- Holds a robot head's camera and both halves of its shell on a turning spindle.
- Datum: the spindle's axis, at its top face. Forward is where the camera looks.
- Spindle: 88 mm flange with M4 threads 26 mm behind the axis (±24 across) and 37 behind (in the middle). A 5 mm camera cable runs down the axis.
- Camera and front shell mount on one upright plane, 6.7 mm behind the axis. The rear shell's bosses end 9.74 mm behind the axis, 3.04 behind that plane.
- Camera in front: M3 threads at ±19 across, 52 and 90 up.
- Front shell: M4 threads at ±52, 148 up, and ±96, 74 up.
- Rear shell: M4 screws come from behind, at ±42, 44 and 126 up; nobody can reach their far side.
- Room inside the head: 226 wide at 75 up, 195 at 155 up.
- Push on the head: 80 N, 96 mm up.
- Build rate: 40 a year.

The camera and the front shell meet on one plane, and the rear shell ends 3.04 mm behind it, so a single sheet of that thickness with a bent foot will hold all three between its two faces. It is 3.04 mm aluminium, laser cut and bent once, with no coating since it is hidden.

The upright follows its screw points: 88 mm wide at the foot, 214 at the lower shell screws, 120 at the top. That stays inside the head and adds no needless mass above the bearings.

The push puts 80 x 96 = 7.7 N m into the foot. Through the pair of foot screws nearer the axis the section is 79 mm wide, so the stress is 7,700 / 122 = 63 MPa, about a third of the alloy's yield.

Clinch nuts take the rear shell's screws, because their far side is closed off. The other holes are plain clearance holes. The plate stands behind the axis, so the cable drops straight past it.

CAD program (build123d, mm):

```python
"""Head frame."""

from build123d import *

SEAM = 1.2  # gap between two shells
HEAD_Z = 1401
NECK_Y = -22
HEAD_SEAM_Y = -15
LENS_Z = 1475
THIN, THICK, PLATE = 1.9, 3.04, 4.76  # stock sheet
BEND_R = {THIN: 2, THICK: 4, PLATE: 5}
CLEAR = {3: 3.4, 4: 4.5, 5: 5.5, 6: 6.6, 8: 8.4}
CLINCH_D = 5.4
SPINDLE_TOP = HEAD_Z + 3
CAMERA_SCREW, FRAME_SCREWS = 19, [(-24, 26), (24, 26), (0, 37)]
SIDES = (-1, 1)
X, Y, Z = Vector(1, 0, 0), Vector(0, 1, 0), Vector(0, 0, 1)


def at(point, way=Z, across=None):
    """The place at point whose z runs along way and whose x runs along across."""
    return Plane(point, across or (Y if abs(Vector(way).X) > 0.7 else X), way).location


def corners(x, y):
    return [(i * x, j * y) for i in SIDES for j in SIDES]


def both_sides(half):
    return [(-x, *rest) for x, *rest in half[::-1]] + list(half)


def shifted(line, by):
    """The open polyline, moved to its right."""
    points = [Vector(p) for p in line]
    normals = [(b - a).normalized().cross(Z) for a, b in zip(points, points[1:])]
    moved = [p + (m + n) * (by / (1 + m.dot(n))) for p, m, n in zip(points, [normals[0], *normals], [*normals, normals[-1]])]
    return [(p.X, p.Y) for p in moved]


def bore(places, d, deep):
    """Round holes that run down each place's z, and as far up."""
    with Locations(*places):
        Hole(d / 2, deep)


FACE_BOSSES = both_sides([(52, 1552), (96, 1478)])
SKULL_BOSSES = [(x, z) for x in (-42, 42) for z in (1448, 1530)]


def folded(path, t):
    """The section of a sheet that lies to the left of path, with a bend at each corner."""
    other = shifted(path, -t)
    with BuildSketch() as section:
        Polygon(*path, *other[::-1], align=None)
        for a, b, c, twin in zip(path, path[1:], path[2:], other[1:]):
            left = (Vector(b) - Vector(a)).cross(Vector(c) - Vector(b)).Z > 0
            for point, outside in ((b, left), (twin, not left)):
                fillet(section.vertices().sort_by_distance(point)[0], BEND_R[t] + t * outside)
    return section.sketch


FRAME_FACE = HEAD_SEAM_Y - SEAM / 4 - NECK_Y
CAMERA_SCREWS = [(x, LENS_Z + z) for x, z in corners(CAMERA_SCREW, CAMERA_SCREW)]

def upright(spots):
    return [at((x, FRAME_FACE, z - SPINDLE_TOP), Y) for x, z in spots]

with BuildPart() as frame:
    extrude(Plane.YZ * folded([(FRAME_FACE, 160), (FRAME_FACE, 0), (46, 0)], THICK), 110, both=True)
    with BuildSketch(Plane.XZ) as outline:
        Polygon(*both_sides([(44, -10), (44, 20), (107, 62), (107, 88), (60, 158)]), align=None)
        fillet(outline.vertices(), 6)
    extrude(amount=-50, mode=Mode.INTERSECT)
    bore(FRAME_SCREWS, CLEAR[4], THICK)
    bore(upright(FACE_BOSSES), CLEAR[4], THICK)
    bore(upright(SKULL_BOSSES), CLINCH_D, THICK)
    bore(upright(CAMERA_SCREWS), CLEAR[3], THICK)

result = frame.part
```
